A sensor pod worn on the thigh needs a soft face toward the leg that also covers its screw wells and keeps sweat out of them. It must also close five 5.6 mm holes and a 1.6 mm probe hole, which lead through the recess floor into the pod. The face lies in a recess 0.9 mm deep with corners (x,y,radius) at (-29.6,-106.1,6.7), (-1.7,-90,397), (31.7,-68.2,17.7), (29.7,17.8,1197), (23.8,87.9,6.2) and (-25.3,54,46.7), in mm from the pod's origin. Two things come through it, both round-ended and long in y: a fixed contact surround of 30.7 x 11.4 at (0,-40), 1.2 mm high from the recess floor, and a key of 11.5 x 2.5 at (11.4,-38.4), 1.85 mm high from the recess floor, that moves 0.6 mm inward and must not rub. Dealers peel it off to open the pod and fit a new one; 2,000 a year go into new pods.

Skin contact, sweat and a soft face point to EPDM rubber. A flat sheet with adhesive is enough, because the recess already gives the outline, so a steel-rule die cuts it in one stroke with both openings.

At 1.5 mm thick it stands 0.6 mm proud of the recess's rim and 0.3 mm above the contact surround, so rubber meets the leg before either does. The key stands 0.35 mm proud of the rubber, so that a fingertip can work it. The leg therefore touches the key first and can push it flush, only 0.05 mm short of the 0.4 mm at which its switch clicks, so sheet and adhesive together must not be thinner than 1.5 mm. The outline stays 0.2 mm inside the recess all round, which lets it drop in without buckling. The opening round the fixed contact surround also has 0.2 mm on each side. The key moves, so its opening has 0.4 mm.

That leaves a web of about 3.9 mm between the two openings, wide enough to cut and to stick down. The rest is unbroken, so the adhesive closes every screw well and hole. Its narrowest strip, between a well's mouth and the sheet's edge, is only 0.7 mm wide, so the edge must be pressed down all round. Peeling may stretch the sheet, so it is replaced after each opening.

CAD program (OpenSCAD, mm):

```openscad
// Pad: x and y from the pod's origin, the pod's upper end at -y. The face toward the leg is at z = 0, the adhesive on the face at z = 1.5.

$fn = 96;

RIM = [[-24.2, -106.8, 5], [0, -92.8, 400], [35, -70, 21], [33, 18, 1200], [26.6, 93.8, 9.5], [-28.6, 55.8, 50], [-32.7, -97.8, 4]];
PAD_TIP_R = 10;
PLAY = 0.1;  // half the gap between the pad and the recess's edge
PAD_T = 1.5;
BORDER = 3.3;
DOCK_AT = [0, -40];
DOCK_L = 27.5;
DOCK_W = 8.2;
SURROUND = 1.6;
KEY_AT = [11.4, -38.4];
KEY_L = 11.5;
KEY_W = 2.5;
KEY_PAD_PLAY = 0.4;
ARC_STEPS = 48;  // facets in each round corner

function xy(p) = [p.x, p.y];
function unit(v) = v / norm(v);

// Where the line through a and b meets the line through c and d.
function meet(a, b, c, d) = a + (b - a) * cross(c - a, d - c) / cross(b - a, d - c);

// Points of the arc of radius r at corner p, counterclockwise from the side of a to the side of b.
function arc(a, p, b, r) =
    let (
        back = unit(a - p),
        on = unit(b - p),
        half = acos(back * on) / 2,
        centre = p + unit(back + on) * r / sin(half),
        start = atan2(-back.y, -back.x) - 90,
        sweep = 180 - 2 * half
    )
    [for (i = [0:ARC_STEPS])
        let (t = start + sweep * i / ARC_STEPS)
        centre + r * [cos(t), sin(t)]];

// Straight sides and round corners, each corner given as x, y and radius.
module outline(corners) {
    n = len(corners);
    polygon([for (k = [0:n - 1])
        each arc(xy(corners[(k + n - 1) % n]), xy(corners[k]), xy(corners[(k + 1) % n]), corners[k][2])]);
}

// The rim with its upper tip run out and rounded, moved inward.
module pad_outline(by) {
    tip = meet(xy(RIM[1]), xy(RIM[0]), xy(RIM[5]), xy(RIM[6]));
    offset(delta = -by)
        outline([[tip.x, tip.y, PAD_TIP_R], for (k = [1:5]) RIM[k]]);
}

// A slot along y, length over its round ends.
module slot(length, width) {
    hull()
        for (side = [-1, 1])
            translate([0, side * (length - width) / 2])
                circle(d = width);
}

// The pad's two openings.
module pad_holes() {
    translate(DOCK_AT)
        slot(DOCK_L + 2 * SURROUND + 0.4, DOCK_W + 2 * SURROUND + 0.4);
    translate(KEY_AT)
        slot(KEY_L + 2 * KEY_PAD_PLAY, KEY_W + 2 * KEY_PAD_PLAY);
}

module pad() {
    linear_extrude(height = PAD_T)
        difference() {
            pad_outline(BORDER + 2 * PLAY);
            pad_holes();
        }
}

pad();
```
